The sleeve that gives the fingers a hold on an aluminium focusing ring still has to be designed. Its seat on the ring is 29.6 mm in diameter and 17 mm long, between two shoulders of 31 mm. It has to be put on over one of those shoulders, after the ring is in place, and come off for replacement without tools.

Fingers turn it through up to 259° and may twist with 0.1 N m at the end of travel. It must not creep round or ride out of its seat. Expect cold, dry or greasy fingers, sunlight, and −10 to +40 °C. The user finds it by touch, with an eye at the eyepiece. We fit one to each product, 6,000 a year.

Rubber answers both the grip and the fitting, so this is a plain sleeve of EPDM, which stands sunlight and cold well. It is pressed in a ribbed cavity round a plain core.

The free bore is 29.0 mm. On the 29.6 mm seat it is stretched by 2 %, which holds it without glue, and the fingers that turn it also press it on. Passing the 31 mm shoulder takes only 7 %. The length of 17 mm fills the seat, so the shoulders keep it from walking sideways.

At 32 mm outside, the wall is 1.5 mm and the sleeve stands proud of the shoulders, where fingers find it. Sixty-eight straight V grooves, 0.35 mm deep and 0.7 mm wide at the surface, give a rib every 1.5 mm across the direction of turning. They leave 1.15 mm of rubber beneath them.

CAD program (CadQuery, mm):

```python
"""Grip."""

import cadquery as cq

GRIP_D = 32
GRIP_L = 17
RIBS = 68
RIB_GAP = 0.7
RIB_DEPTH = 0.35
GRIP_SEAT_D, GRIP_STRETCH = 29.6, 0.6

groove = (
    cq.Workplane("XY")
    .polyline([(0, 0), (2 * RIB_DEPTH, -RIB_GAP), (2 * RIB_DEPTH, RIB_GAP)])
    .close()
    .extrude(GRIP_L)
    .val()
)

grip = (
    cq.Workplane("XY")
    .circle(GRIP_D / 2)
    .circle((GRIP_SEAT_D - GRIP_STRETCH) / 2)
    .extrude(GRIP_L)
    .polarArray(GRIP_D / 2 - RIB_DEPTH, 0, 360, RIBS)
    .eachpoint(lambda loc: groove.moved(loc), combine="cut")
)

result = grip
```
